Design the floor of a small test rover's open box frame; we build two a year. It carries the boards and ties the legs and a trailing skid together. Measure x back from the frame's front face, y from the middle, z from the floor's seat.

- Side walls: inner faces at y = ±48, with seats below. M3 screws at (136, ±34) and, for the legs, (24, ±38). Nut housings at x = 15.5 and 53.5 are 10 wide and reach in to y = ±42.8.
- End walls fill the first and last 10 mm of the 152 mm length.
- Circuit board: underside at z = 9; 3.2 mm holes at (27.04, 19.05), (27.04, -8.89), (79.11, 24.13) and (77.84, -24.13). At the last, a tall socket begins 2.3 mm from the hole's centre.
- Skid below: M3 at x = 52 and 66, y = ±9, tightened from below. It pushes up with 2.5 N at x = 254.
- Cable plugs of 9.5 × 3.8 pass near (68, ±36).

Two plates a year, with posts and nut holders on top, suit filament printing. I use PETG, flat on the bed with the posts up.

The plate is 131.6 × 95.6 × 3 mm, which leaves 0.2 mm to each wall. Notches 7 mm deep clear the nut housings.

Four posts, 8 mm across and 6 mm high, bring the board to z = 9. Three take M3 heat-set inserts in 4 mm holes. The fourth has a 2.8 mm peg: a 5.6 mm screw head there would reach 2.8 mm from the centre and hit the socket, which begins at 2.3.

The skid's screws come from below, so their lock nuts sit in slots on the plate. The cheeks stop a nut from turning, and lips keep it from being pushed out. Each slot opens sideways for loading.

The two cable slots are 14 × 6 mm, so a plug passes with its wires on. Their edges are broken on both faces to spare the insulation.

CAD program (build123d, mm):

```python
"""Floor. Plate with four bosses for the boards and four traps for the skid's nuts. Underside on z = 0, x as in the body."""

from build123d import *

M3 = 3
M3_CLEAR = 3.4
PLAY = 0.2  # on each side
LEAD_IN = 0.4
TRAP_FLATS, TRAP_W, TRAP_H, TRAP_MOUTH = 5.7, 10, 5.2, 2.2  # an M3 lock nut is pushed into this slot, which keeps it
TRAP_LIP_Z, TRAP_LIP, TRAP_SHOULDER = 3.8, 1, 2
BODY_L = 152
BODY_W = 100
WALL = 2
TAB_L = 10
END_W = BODY_W - 2 * (WALL + PLAY)
FLOOR_T = 3
FLOOR_L, FLOOR_W, FLOOR_R = BODY_L - 2 * (TAB_L + PLAY), END_W, 3
FLOOR_SCREW_X, FLOOR_SCREW_Y = 16, 34
FLOOR_SCREWS = [(BODY_L - FLOOR_SCREW_X, y) for y in (-FLOOR_SCREW_Y, FLOOR_SCREW_Y)]
NUT_NOTCH_L, NUT_NOTCH_W = 13, 7
CABLE_SLOT_X, CABLE_SLOT_Y, CABLE_SLOT_L, CABLE_SLOT_W = 68, 36, 14, 6  # passes a bus plug
BOSS_D, BOSS_H = 8, 6
INSERT_OVER = 1
PEG_D, PEG_H = 2.8, 2.5
LEG_SCREW_XS = (15.5, 53.5)
LEDGE_X = 24
LEDGE_SCREW_Y = 38
LEDGE_SCREWS = [(LEDGE_X, y) for y in (-LEDGE_SCREW_Y, LEDGE_SCREW_Y)]
SKID_SCREWS = [(x, y) for x in (52, 66) for y in (-9, 9)]
BOARD_X = 24.5
GRID = 2.54
HEADER_Y = 9.5 * GRID
CARRIER_SCREWS = [(21.5 * GRID, HEADER_Y), (GRID, 7.5 * GRID), (GRID, -3.5 * GRID)]
CARRIER_PEG = (21 * GRID, -HEADER_Y)
ON_BASE = (Align.CENTER, Align.CENTER, Align.MIN)


def nut_way(flats):
    """Plan of a slot that is open toward +y and ends in a nut's corner."""
    with BuildSketch(mode=Mode.PRIVATE) as way:
        RegularPolygon(flats / 2, 6, major_radius=False, rotation=30)
        Rectangle(flats, TRAP_W, align=(Align.CENTER, Align.MIN))
    return way.sketch


def nut_trap(back):
    """A lock nut slides in from +y and stands on z = 0: the cheeks keep it from turning, the lips from falling or being pushed out by its screw."""
    slot, throat = nut_way(TRAP_FLATS), nut_way(TRAP_FLATS - 2 * TRAP_LIP)
    with BuildPart(mode=Mode.PRIVATE) as trap:
        with BuildSketch(Plane.XZ.offset(back)) as section:
            Rectangle(TRAP_W, TRAP_H, align=(Align.CENTER, Align.MIN))
            chamfer(section.vertices().group_by(Axis.Y)[-1], TRAP_SHOULDER)
        extrude(amount=-back - TRAP_MOUTH)
        with BuildSketch():
            add(slot)
            with Locations((0, TRAP_MOUTH)):
                Trapezoid(TRAP_FLATS + 2 * LEAD_IN, LEAD_IN, 45, rotation=180, align=(Align.CENTER, Align.MIN))
        extrude(amount=TRAP_LIP_Z, mode=Mode.SUBTRACT)
        loft([Pos(0, 0, TRAP_LIP_Z) * slot, Pos(0, 0, TRAP_LIP_Z + TRAP_LIP) * throat], ruled=True, mode=Mode.SUBTRACT)
        extrude(throat, amount=TRAP_H, mode=Mode.SUBTRACT)
    return trap.part


screws = [(BOARD_X + x, y) for x, y in CARRIER_SCREWS]
peg, trap = (BOARD_X + CARRIER_PEG[0], CARRIER_PEG[1]), nut_trap(TRAP_W / 2)
with BuildPart() as floor:
    with BuildSketch() as plate:
        with Locations((BODY_L / 2, 0)):
            Rectangle(FLOOR_L, FLOOR_W)
        with Locations(*[(x, k * FLOOR_W / 2) for x in LEG_SCREW_XS for k in (-1, 1)]):
            Rectangle(NUT_NOTCH_L, 2 * NUT_NOTCH_W, mode=Mode.SUBTRACT)
        fillet(plate.vertices(), FLOOR_R)
        with Locations((CABLE_SLOT_X, 0)), GridLocations(0, 2 * CABLE_SLOT_Y, 1, 2):
            SlotOverall(CABLE_SLOT_L, CABLE_SLOT_W, mode=Mode.SUBTRACT)
        with Locations(*FLOOR_SCREWS, *LEDGE_SCREWS, *SKID_SCREWS):
            Circle(M3_CLEAR / 2, mode=Mode.SUBTRACT)
    extrude(amount=FLOOR_T)
    # the cable slots' edges are broken on both faces
    slots = [wire for face in floor.faces().filter_by(Plane.XY) for wire in face.inner_wires() if wire.length > 2 * CABLE_SLOT_L]
    chamfer([edge for wire in slots for edge in wire.edges()], LEAD_IN)
    with Locations(*[Location((x, y, FLOOR_T), (0, 0, 0 if y > 0 else 180)) for x, y in SKID_SCREWS]):
        add(trap)
    with BuildSketch(Plane.XY.offset(FLOOR_T)):
        with Locations(*screws, peg):
            Circle(BOSS_D / 2)
    extrude(amount=BOSS_H)
    with Locations((*peg, FLOOR_T + BOSS_H)):
        Cylinder(PEG_D / 2, PEG_H, align=ON_BASE)
    chamfer(floor.edges().group_by(Axis.Z)[-1], LEAD_IN)
    with Locations(*[(x, y, FLOOR_T + BOSS_H) for x, y in screws]):
        CounterSinkHole((M3 + INSERT_OVER) / 2, (M3 + INSERT_OVER) / 2 + LEAD_IN, BOSS_H, 90)

result = floor.part
```
